A micro servo's output shaft leaves the case through a nylon tower, and needs a bearing there. Heights are from the underside of the tower's roof, in mm.

- Shaft: ground steel, Ø2.98, greased. It swings up to 90° each way at 600°/s, and pushes sideways with 34 N when stalled.
- Seat in the roof: Ø4 from 0 to 1.05, with a 0.2 chamfer at its upper mouth, then a recess of Ø5.3 up to the roof's top at 1.3.
- A shaft collar of Ø3.8 turns 0.1 below the roof. It must meet metal when the horn is pulled upward.
- The horn's underside turns at 1.6 and mustn't rub.
- The bearing must neither turn nor creep in the nylon.
- 100,000 pieces a year.

The load is high for the size but the motion is slow: 34 N on a bore of Ø3 × 1.25 is 9 MPa, which greased phosphor bronze carries. A ball bearing wouldn't fit between a 3 mm shaft and a 4 mm seat.

It is turned from bar, with seat, shoulder and bore cut in one holding so that they share an axis. The seat is knurled to Ø4.1 over its crests. That is 0.1 larger than the hole, so the knurl bites into the nylon and can't turn.

A flange of Ø5.2 × 0.4 sits on the recess's floor and sets the depth. The whole bush is 1.45 long, which leaves 0.15 under the horn. Its lower end is flush with the roof, where the collar meets it.

The bore's lower mouth has a 0.2 chamfer to lead the shaft in, and the outer edge a 0.1 chamfer for pressing.

CAD program (OpenSCAD, mm):

```openscad
// Output bush.

$fn = 96;

TOWER_TOP = 23.3;
FINE_LEAD_IN = 0.2;  // the fine one where a thrust face or a thin wall leaves no more
EDGE_BREAK = 0.1;
TOWER_CEILING = 22;
BUSH_FLANGE_D = 5.2;
BUSH_PROUD = 0.15;
BUSH_D = 4;
BUSH_BORE = 3;
BUSH_FLANGE_T = 0.4;
BUSH_PRESS = 0.1;  // the press is over the crests of a knurl

length = TOWER_TOP + BUSH_PROUD - TOWER_CEILING;

module bush() {
    r = (BUSH_D + BUSH_PRESS) / 2;
    bore_r = BUSH_BORE / 2;
    flange_r = BUSH_FLANGE_D / 2;

    rotate_extrude()
        polygon([
            [bore_r + FINE_LEAD_IN, 0],
            [r - EDGE_BREAK, 0],
            [r, EDGE_BREAK],
            [r, length - BUSH_FLANGE_T],
            [flange_r, length - BUSH_FLANGE_T],
            [flange_r, length],
            [bore_r, length],
            [bore_r, FINE_LEAD_IN]
        ]);
}

bush();
```
